This wall closes the right side, seen from the front, of a drone's cargo box, 240 mm high between shelf and floor and 636 mm long, and half of a 2.4 kN proof load hangs from its upper edge. Measured inward from its outer face and lengthwise from its middle, 4.8 mm rivets join it to the shelf 27 mm in, nine at 70 mm pitch, and to the floor 27 mm in, five at 140 mm pitch, where M6 lashing screws also pass 15 mm in at ±210 mm; three more join the back panel 12 mm in, and three a hinge post on the outer face 301 mm toward the front, both sets at mid-height and 90 mm above and below. The front end stays open for loading; 50 are built a year, for outdoor use.

The wall needs something to rivet to on three sides, so it is a pan folded from one 2 mm sheet: laser-cut, then bent on the brake. 5052-H32 takes the 2 mm inside radius without cracking and stands the weather.

The upper and lower flanges are 39 mm deep, which leaves 12 mm of metal beyond the rivet lines. The back flange is 24 mm, with its rivets in the middle. The front has none, since it would narrow the opening. At the back corners the long flanges stop 6 mm short, so that the end flange folds freely.

The hanging load bends the upper flange. Spread evenly, it makes 1,200 × 26 / (630 × 2² / 6) = 74 MPa against a yield of 193 MPa. Near the rivets it will be higher, so the proof pull has to confirm it.

The model, in FreeCAD:

```python
"""Hinge side; +x points to the back and +y down to the floor."""

import FreeCAD as App
import Part
from FreeCAD import Vector

CLEAR = {3: 3.4, 4: 4.5, 5: 5.5, 6: 6.6, 8: 9}  # clearance holes
BOX_L = 640
PANEL_T = 2
PANEL_BEND = 2
RELIEF = 2
BAY_FLANGE = 24
CARGO_W, CARGO_H, CARGO_FLANGE = 258, 240, 39
FRAME_END = BOX_L / 2 - PANEL_T  # the end faces of the side panels
RIVET_D = 4.8
RIVET_HOLE = RIVET_D + 0.1
FLOOR_RIVETS = [-280, -140, 0, 140, 280]
END_RIVETS = [-90, 0, 90]
SHELF_RIVETS = [70 * k for k in range(-4, 5)]  # the cargo box hangs by these
POST_LEGS = (21, 30)
LASHING_AT = (114, 210)


def hole(origin, way, diameter):
    """A drill through the panel whose outer face is at origin and looks that way."""
    return Part.makeCylinder(diameter / 2, 3 * PANEL_T, origin - way * (2 * PANEL_T), way)


def bent_section(points, thickness, radius):
    """A strip along its middle line, with that inside radius at the bends; the bends are square and all turn the same way."""
    middle = radius + thickness / 2
    sides, starts, ends = [], [], []
    for r in (radius, radius + thickness):
        side = []
        start = points[0] + (points[2] - points[1]).normalize() * (middle - r)
        starts.append(start)
        for before, corner, after in zip(points, points[1:], points[2:]):
            a = (before - corner).normalize()
            b = (after - corner).normalize()
            centre = corner + (a + b) * middle
            first, last = centre - b * r, centre - a * r
            side.append(Part.LineSegment(start, first).toShape())
            side.append(Part.Arc(first, centre - (a + b).normalize() * r, last).toShape())
            start = last
        end = points[-1] + a * (middle - r)
        side.append(Part.LineSegment(start, end).toShape())
        ends.append(end)
        sides.append(side)
    inside, outside = sides
    end_cap = Part.LineSegment(ends[0], ends[1]).toShape()
    start_cap = Part.LineSegment(starts[1], starts[0]).toShape()
    return Part.Face(Part.Wire(inside + [end_cap] + outside[::-1] + [start_cap]))


BEND_OUT = PANEL_BEND + PANEL_T
POST_RIVET_Y = -BOX_L / 2 + POST_LEGS[1] - 11


def side_panel(height, flange, ends, rivets, end_holes, end_d, web_holes=(), floor=0):
    """A pan that lies with its outer face on z = 0, its length along x and its flanges up; ends: those of -x and +x that have a flange; floor: the side that carries the lashing eyes."""
    mid = PANEL_T / 2
    left, right = (s * (FRAME_END - (BEND_OUT + RELIEF) * (s in ends)) for s in (-1, 1))
    section = bent_section([
        Vector(left, mid - height / 2, flange),
        Vector(left, mid - height / 2, mid),
        Vector(left, height / 2 - mid, mid),
        Vector(left, height / 2 - mid, flange),
    ], PANEL_T, PANEL_BEND)
    pan = section.extrude(Vector(right - left, 0, 0))

    half = height / 2 - BEND_OUT - RELIEF
    for s in ends:
        section = bent_section([
            Vector(s * (FRAME_END - 20), -half, mid),
            Vector(s * (FRAME_END - mid), -half, mid),
            Vector(s * (FRAME_END - mid), -half, BAY_FLANGE),
        ], PANEL_T, PANEL_BEND)
        pan = pan.fuse(section.extrude(Vector(0, 2 * half, 0)))
    pan = pan.removeSplitter()

    holes = []
    for side, xs in rivets.items():
        for x in xs:
            holes.append(hole(Vector(x, side * height / 2, flange - BAY_FLANGE / 2), Vector(0, side, 0), RIVET_HOLE))
    for s in ends:
        for y in end_holes:
            holes.append(hole(Vector(s * FRAME_END, y, BAY_FLANGE / 2), Vector(s, 0, 0), end_d))
    for x, y in web_holes:
        holes.append(hole(Vector(x, y, 0), Vector(0, 0, -1), RIVET_HOLE))
    if floor:
        for s in (-1, 1):
            holes.append(hole(Vector(s * LASHING_AT[1], floor * height / 2, CARGO_W / 2 - LASHING_AT[0]), Vector(0, floor, 0), CLEAR[6]))
    return pan.cut(holes)


CARGO_SIDE = dict(height=CARGO_H, flange=CARGO_FLANGE, ends=(1,), rivets={1: SHELF_RIVETS, -1: FLOOR_RIVETS}, end_holes=END_RIVETS, end_d=RIVET_HOLE, floor=-1)
HINGE_SIDE = dict(CARGO_SIDE, rivets={1: FLOOR_RIVETS, -1: SHELF_RIVETS}, web_holes=[(POST_RIVET_Y, z) for z in END_RIVETS], floor=1)

result = side_panel(**HINGE_SIDE)
Part.show(result)
```
